- Drives three planets from a motor hub: 38 Nm at 1,500 rpm, three times that torque in an emergency stop.
- Datum z = 0: start of the hub's 25 mm bore, 21 long. The joint must run true and never work loose.
- The hub reaches on to z = 42 with a 26 bore, and carries a bearing from z = 25 to 35.
- Planets: 36 teeth, module 1.5, 20°, profile shift −0.2, 40.5 off centre. Their teeth lie from z = 53.8 to 81.8.
- A turning plate with a 36 bore surrounds the piece from z = 43.6 to 52.6.
- Nothing beyond z = 85. Oil bath.
- 200 a year.

The centre distance fixes the teeth: 2 x 40.5 / 1.5 − 36 = 18. A shift of +0.2 balances the planets' −0.2, keeps the distance and thickens these small teeth at the root. Each mesh carries 38 / (3 x 0.0135) = 0.94 kN.

The pinion is turned and hobbed from 16MnCr5, then case hardened for hard flanks over a tough core. The teeth are 30 wide, from z = 53 to 83, and overlap the planets at both ends.

The neck behind them is 22 in diameter, smaller than the tooth roots, so the hob runs out freely. It also clears the plate by 7 mm. Torsion there is 16 x 38,000 / (π x 22³) = 18 MPa, or 55 in an emergency stop. A 0.8 mm blend joins it to the teeth.

The shank is ground to 25.05 and shrunk into the hub, which needs no key.

The model, in build123d:

```python
"""Sun pinion."""

import math
from collections import namedtuple
from build123d import *

Step = namedtuple("Step", "d to edge pitch cone groove")
Section = namedtuple("Section", "start outside inside blends", defaults=[(), ()])  # blends: rounded inside corners, as (diameter, z, radius)
Gear = namedtuple("Gear", "teeth shift thinning")
EDGE = 0.5  # chamfer on turned edges
LEAD_IN = 1  # chamfer on spigots, seats and shaft ends
PRESS_FIT = 0.05


def step(d, to, edge=EDGE):
    """A diameter of a turned piece, and the z at which it ends."""
    return Step(d, to, edge, 0, False, False)


def seat(d, to):
    return step(d, to, LEAD_IN)


def cone(d, to):
    return Step(d, to, 0, 0, True, False)


ADAPTER_L = 93
NECK_L = 32
COVER_L = 11
RING_L = 64
FLANGE_D = 275
CENTRE_HEIGHT = FLANGE_D / 2
X_NECK = ADAPTER_L
X_COVER = X_NECK + NECK_L
X_RING = X_COVER + COVER_L
X_OUTPUT = X_RING + RING_L
MODULE = 1.5
PRESSURE_ANGLE = 20
SHIFT = 0.2
THINNING = 0.05
SUN = Gear(18, SHIFT, THINNING)
PLANET = Gear(36, -SHIFT, THINNING)
SUN_TIP, PLANET_TIP = (MODULE * (g.teeth + 2 + 2 * g.shift) for g in (SUN, PLANET))
SUN_SHANK, SUN_SHANK_L, SUN_NECK, SUN_W, X_SUN = 25, 21, 22, 30, 117  # the shrunk-in shank holds 300 N m, and ends short of the bearing's seat
SUN_L = X_OUTPUT - X_SUN
SUN_BLANK = Section(
    0,
    [seat(SUN_SHANK + PRESS_FIT, SUN_SHANK_L), cone(SUN_NECK, SUN_SHANK_L + 5), step(SUN_NECK, SUN_L - SUN_W), step(SUN_TIP, SUN_L)],
    blends=[(SUN_NECK, SUN_L - SUN_W, 0.8)],
)


def side_of(start, steps, way):
    """Corners (r, z) along the outside (way 1) or the bore (way -1), with the projecting edges chamfered."""
    points, z = [], start
    for k, s in enumerate(steps):
        before, after = steps[k - 1] if k else None, steps[k + 1] if k + 1 < len(steps) else None
        ends = []
        for other in (before, after):
            height = math.inf if other is None else way * (s.d - other.d) / 2
            plain = s.cone or height <= 0 or other is not None and (other.cone or other.groove and not s.pitch and height < 3)
            ends.append(0 if plain else min(s.edge, height))
        r = s.d / 2
        if not s.cone:
            points += [(r - way * ends[0], z), (r, z + ends[0])]
        points += [(r, s.to - ends[1]), (r - way * ends[1], s.to)]
        z = s.to
    return [p for k, p in enumerate(points) if not k or math.dist(p, points[k - 1]) > 1e-6]


def half_section(section):
    """The sketch that a turned piece is revolved from."""
    outside = side_of(section.start, section.outside, 1)
    inside = side_of(section.start, section.inside, -1) or [(0, section.start)]
    if inside[-1][1] < outside[-1][1]:
        inside += [(0, inside[-1][1])] * (inside[-1][0] > 0) + [(0, outside[-1][1])]
    face = Face(Wire.make_polygon(outside + inside[::-1]))
    for d, z, radius in section.blends:
        face = face.fillet_2d(radius, [face.vertices().sort_by_distance((d / 2, z, 0))[0]])
    return Plane.XZ * face


def on_circle(circle, angle):
    return circle / 2 * math.cos(math.radians(angle)), circle / 2 * math.sin(math.radians(angle))


def flank(gear, inner, outer, count):
    """Points (radius, degrees from the middle of the tooth) up an involute flank."""
    pitch_r, alpha = MODULE * gear.teeth / 2, math.radians(PRESSURE_ANGLE)
    base_r = pitch_r * math.cos(alpha)
    half = (MODULE * (math.pi / 2 + 2 * gear.shift * math.tan(alpha)) - gear.thinning) / (2 * pitch_r) + math.tan(alpha) - alpha
    radii = [max(inner, base_r) + (outer - max(inner, base_r)) * k / (count - 1) for k in range(count)]
    return [(r, math.degrees(half - math.tan(a := math.acos(base_r / r)) + a)) for r in radii]


def teeth_outline(gear, root_d, tip_d, first=0):
    """A sketch of involute teeth between two diameters; the first stands at that angle."""
    points, edges, pitch = flank(gear, root_d / 2, tip_d / 2, 3), [], 360 / gear.teeth
    foot = (root_d / 2, points[0][1])
    for k in range(gear.teeth):
        def at(p, side, middle=first + k * pitch):
            return on_circle(2 * p[0], middle + side * p[1])
        for side in (-1, 1):
            edges.append(Edge.make_three_point_arc(*[at(p, side) for p in points]))
            if points[0][0] > foot[0] + 1e-6:
                edges.append(Edge.make_line(at(foot, side), at(points[0], side)))
        edges.append(Edge.make_three_point_arc(at(points[-1], -1), at(points[-1], 0), at(points[-1], 1)))
        edges.append(Edge.make_three_point_arc(at(foot, 1), at((foot[0], pitch / 2), 1), at((foot[0], pitch - foot[1]), 1)))
    return Face(Wire(edges))


def tooth_gaps(gear, tip_d):
    """A sketch of what the hob takes from a blank."""
    return Face(Wire.make_circle(tip_d), [teeth_outline(gear, tip_d - 4.5 * MODULE, tip_d + 0.2).outer_wire()])


CENTRE_LINE = Plane((0, 0, CENTRE_HEIGHT), x_dir=(0, 1, 0), z_dir=(1, 0, 0)).location


def at(x, point=(0, 0)):
    """A place on the gearbox's centre line, x along it; not used for the piece itself."""
    return CENTRE_LINE * Pos(*point, x)


with BuildPart() as sun:
    revolve(half_section(SUN_BLANK), Axis.Z)
    extrude(Pos(0, 0, SUN_L - SUN_W) * tooth_gaps(SUN, SUN_TIP), SUN_W, dir=(0, 0, 1), mode=Mode.SUBTRACT)

result = sun.part
```
